Both tanks on the tractor, one for oil and one for diesel, need a partition across the middle. It keeps returning liquid from running straight to the outlet and calms the slosh on slopes. Inside, a tank is 375 mm wide and 407 mm high, and is filled to 347 mm above its floor. In the oil tank up to 222 l/min must pass from the rear half to the front. The only drain is in the front half, so water and sludge from the rear must be able to reach it. The same part should serve both tanks. After the tank is closed it is out of sight, and only in the oil tank can a hand reach it, through a clean-out opening in each half. Nothing may flake off it. We need 60 a year.

A flat plate is enough: 3 mm S235, laser cut and welded in before the lid goes on. It spans the full 375 mm and stands 300 mm high, so 47 mm of liquid can pass over it in a full tank.

When the level drops below the top, three 70 mm holes carry the flow. Their 11,500 mm2 pass 222 l/min at 0.32 m/s. Their centres lie 187 mm above the floor, clear of what settles there.

Both lower corners are cut off at 30 mm. These two gaps let water and sludge creep forward, so one drain empties both halves.

The plate stays bare. Oil or diesel keeps rust off, and a coating inside a tank would sooner or later end in a filter. So would mill scale, so the plate is cut from pickled sheet. Its edges are deburred for the hands that clean the oil tank.

CAD program (FreeCAD, mm):

```python
"""Tank baffle. Stands between returns and suction: oil passes through its middle and over its top, and its corners let water and sludge run to the drain.

z is up, and z = 0 is the underside of the tank's bottom, 3 mm below the floor on which the plate stands.
"""

import FreeCAD as App
import Part
from FreeCAD import Vector

SIDES = (-1, 1)  # right, left


def paired(*points):
    """The points and their mirror images across the centre line."""
    return [(s * u, v) for u, v in points for s in (SIDES if u else (1,))]


TANK_W = 390
TANK_H = 410
TANK_T = 3
TANK_INSET = 6


def holes(plate, points, d):
    """Cuts round holes in the plate."""
    return plate.cut([
        Part.makeCylinder(d / 2, 3 * TANK_T, Vector(x, -1.5 * TANK_T, z), Vector(0, 1, 0))
        for x, z in points
    ])


x = (TANK_W - 2 * TANK_INSET - TANK_T) / 2
top = TANK_T + TANK_H - 110
y = -TANK_T / 2

outline = Part.makePolygon([
    Vector(-x + 30, y, TANK_T),
    Vector(x - 30, y, TANK_T),
    Vector(x, y, TANK_T + 30),
    Vector(x, y, top),
    Vector(-x, y, top),
    Vector(-x, y, TANK_T + 30),
    Vector(-x + 30, y, TANK_T),
])
baffle = Part.Face(outline).extrude(Vector(0, TANK_T, 0))
baffle = holes(baffle, paired((0, 190), (120, 190)), 70)

result = baffle
Part.show(result)
```
